Needed: 400,000 a year of the cover that closes one side's gear train on a small stunt car, supports its two wheel shafts, and holds the gears listed below while they are assembled.

Datum: midway between the axles, at axle height; z runs outward from the car's centre plane.

- Shafts: 3 mm, at x = ±25, with 4.6 mm collars ending at z = 17.35. Their inner bearings are in the chassis, from z = 10.5 to 12.85. Wheel hubs start at z = 27.6.
- Idlers: 3.16 mm bores at x = ±10, from z = 14.9 to 17.35.
- Central gear: on a 2 mm steel pin at x = 0, ending at z = 19.5.
- Largest gear radii: 8.55 mm at the shafts, 9.25 mm at the centre.
- Chassis: wall from z = 10.5 to 11.85; screw posts for 2 mm screws at (±17, ±7.8), ending at z = 17.5.
- Body shell: inner face at z = 20.6 beside the shafts, with openings 8.4 mm high round them.
- Loads on a wheel: 60 N upward at z = 33.5; 70 N outward.

Shafts and idlers run directly in this part, so it is moulded in nylon, which serves as a greased bearing without bushes.

A bearing in the cover's wall alone would leave the wheel hanging 15 mm out. Two housings therefore reach to z = 27.1, half a millimetre short of the hubs, with 3.2 mm bores in their last 3 mm. The landing puts 94 N there; at the foot of the 8 mm housing that gives about 10 MPa. A cone 17.6 mm across spreads it into the 1 mm wall.

A spine joins the housings. It also thickens the middle to 2.7 mm, enough to grip 2 mm of the gear pin in a 1.94 mm hole.

Two 3 mm stubs carry the idlers. With the pin and both bores they make the cover a tray in which all these gears can be laid and seen. The skirt laps the chassis wall to keep out coarse dirt. Four 2.2 mm holes take the screws.

The part in FreeCAD (millimetres):

```python
"""Gear cover."""

import FreeCAD as App
import Part
from FreeCAD import Vector
import math

LENGTH, WIDTH, HEIGHT = 95, 85, 45
TYRE_W = 18
AXLE_X = (LENGTH - HEIGHT) / 2
WHEEL_Y = (WIDTH - TYRE_W) / 2
DRAFT = 0.6  # degrees, on bosses, ribs and bores
CLEAR_D = 2.2
BOSS_D = 4
HUB_END = -5.9
MODULE = 0.5
STEP_Z = 12
IDLER_Z = 28
IDLER_X = MODULE * (STEP_Z + IDLER_Z) / 2
SIDE_Y = 10.5  # inner face of the chassis's side plates, where the motors seat
OUTER_Y = 14.9
COVER_Y = 17.5
GATE_SUNK = 0.4
CASE_R, CASE_HALF, CASE_FLAT, CASE_T = 9.9, 11, 18, 1
CASE_SCREW = (17, 7.8)
SHAFT_D = 3
BEARING_PLAY = 0.2
HOUSING_D, HOUSING_Y, HOUSING_TAPER = 8, WHEEL_Y + HUB_END - 0.5, 5  # it passes between the shells, and reaches into the wheel
HOUSING_FOOT = (17.6, 1.8)  # diameter and height of the cone that spreads its load
STUB_D = 3
PIN_D = 2
PIN_GRIP = 2
PIN_FIT = 0.06


def peg(d, start, end, draft=DRAFT):
    """A boss or core pin along z, d across at its start and drafted toward its end."""
    length = abs(end - start)
    return Part.makeCone(d / 2, d / 2 - length * math.tan(math.radians(draft)), length, Vector(0, 0, start), Vector(0, 0, end - start))


def rib(length, width, start, end, draft=DRAFT):
    """A block along z, length x width at its start and drafted toward its end."""
    less = 2 * abs(end - start) * math.tan(math.radians(draft))
    wires = []
    for d, z in ((0, start), (less, end)):
        x, y = (length - d) / 2, (width - d) / 2
        wires.append(Part.makePolygon([Vector(-x, -y, z), Vector(x, -y, z), Vector(x, y, z), Vector(-x, y, z), Vector(-x, -y, z)]))
    return Part.makeLoft(wires, True, True)


def lead_in(d, z, way, size=0.3):
    """The chamfer at the mouth of a bore of diameter d, which runs from z along way."""
    return peg(d + 2 * size, z, z + way * (size + 0.1), 45)


def spots(x, y):
    return [(sx * x, sy * y) for sx in (1, -1) for sy in (1, -1)]


def case_outline(inset, z, less=0):
    """Round about each wheel gear, and higher between them for the stepped gear and the screws.

    The wire lies at height z, with all its sides moved inward by less."""
    r, corner = CASE_R - inset, Vector(CASE_FLAT, CASE_HALF - inset, 0)
    reach = corner - Vector(AXLE_X, 0, 0)
    turn = math.atan2(reach.y, reach.x) - math.acos(r / reach.Length)
    r -= less
    cx, cy = corner.x - less * math.tan((math.pi / 2 - turn) / 2), corner.y - less
    x, y = AXLE_X + r * math.cos(turn), r * math.sin(turn)
    edges = []
    for s in (1, -1):
        points = [Vector(s * x, s * y, z), Vector(s * cx, s * cy, z), Vector(-s * cx, s * cy, z), Vector(-s * x, s * y, z)]
        edges += Part.makePolygon(points).Edges
        edges.append(Part.Arc(points[-1], Vector(-s * (AXLE_X + r), 0, z), Vector(-s * x, -s * y, z)).toShape())
    return Part.Wire(edges)


CASE_SCREWS = spots(*CASE_SCREW)


def make_gear_cover():
    """The tray that one side's whole train is laid in. Its inner face lies at z = 0; its skirt laps over the chassis's side plate."""
    skirt, end, bore = SIDE_Y + 0.2 - COVER_Y, HOUSING_Y - COVER_Y, SHAFT_D + BEARING_PLAY
    foot_d, foot_h = HOUSING_FOOT
    lean, bevel = math.tan(math.radians(DRAFT)), 0.6
    case = Part.makeLoft([
        case_outline(0, skirt),
        case_outline(0, CASE_T - bevel, (CASE_T - bevel - skirt) * lean),
        case_outline(0, CASE_T, (CASE_T - skirt) * lean + bevel),
    ], True, True)
    hollow = Part.makeLoft([case_outline(CASE_T - 0.05, skirt), case_outline(CASE_T - 0.05, 0, -skirt * lean)], True, True)
    cover = case.cut(hollow)

    bodies, cuts = [], []
    for x in (AXLE_X, -AXLE_X):  # axle housings: the shaft runs in their outer ends
        at = Vector(x, 0, 0)
        bodies.append(Part.makeCone(foot_d / 2, HOUSING_D / 2, foot_h, Vector(x, 0, CASE_T)))
        bodies.append(peg(HOUSING_D, CASE_T + foot_h, end, HOUSING_TAPER).translated(at))
        cuts.append(peg(bore + 0.18, 0, end - 3, 0.55).translated(at))
        cuts.append(lead_in(bore + 0.1, 0, 1, 0.2).translated(at))
        cuts.append(Part.makeCylinder(bore / 2, 2 * end, Vector(x, 0, -end)))
    # the gate lies on this step, clear of the wheel
    step_x = AXLE_X - bore / 2 - 0.6
    cuts.append(Part.makeBox(HOUSING_D / 2, HOUSING_D, 1, Vector(step_x - HOUSING_D / 2, -HOUSING_D / 2, end - GATE_SUNK)))
    for x in (IDLER_X, -IDLER_X):
        at = Vector(x, 0, 0)
        bodies.append(peg(STUB_D, 0, OUTER_Y + 0.3 - COVER_Y, 0.5).translated(at))
        bodies.append(peg(STUB_D - 0.05, OUTER_Y + 0.3 - COVER_Y, OUTER_Y - COVER_Y, 45).translated(at))
    bodies.append(rib(2 * AXLE_X - HOUSING_D + 2, BOSS_D + 0.6, CASE_T, CASE_T + foot_h - 0.1, 5))  # a spine ties the housings together and feeds them
    cuts.append(Part.makeCylinder((PIN_D - PIN_FIT) / 2, PIN_GRIP))
    cuts.append(lead_in(PIN_D - PIN_FIT, 0, 1, 0.25))
    for x, y in CASE_SCREWS:
        cuts.append(Part.makeCylinder(CLEAR_D / 2, 4 * CASE_T, Vector(x, y, -2 * CASE_T)))
    return cover.multiFuse(bodies).removeSplitter().cut(cuts).removeSplitter()


result = make_gear_cover()
Part.show(result)
```
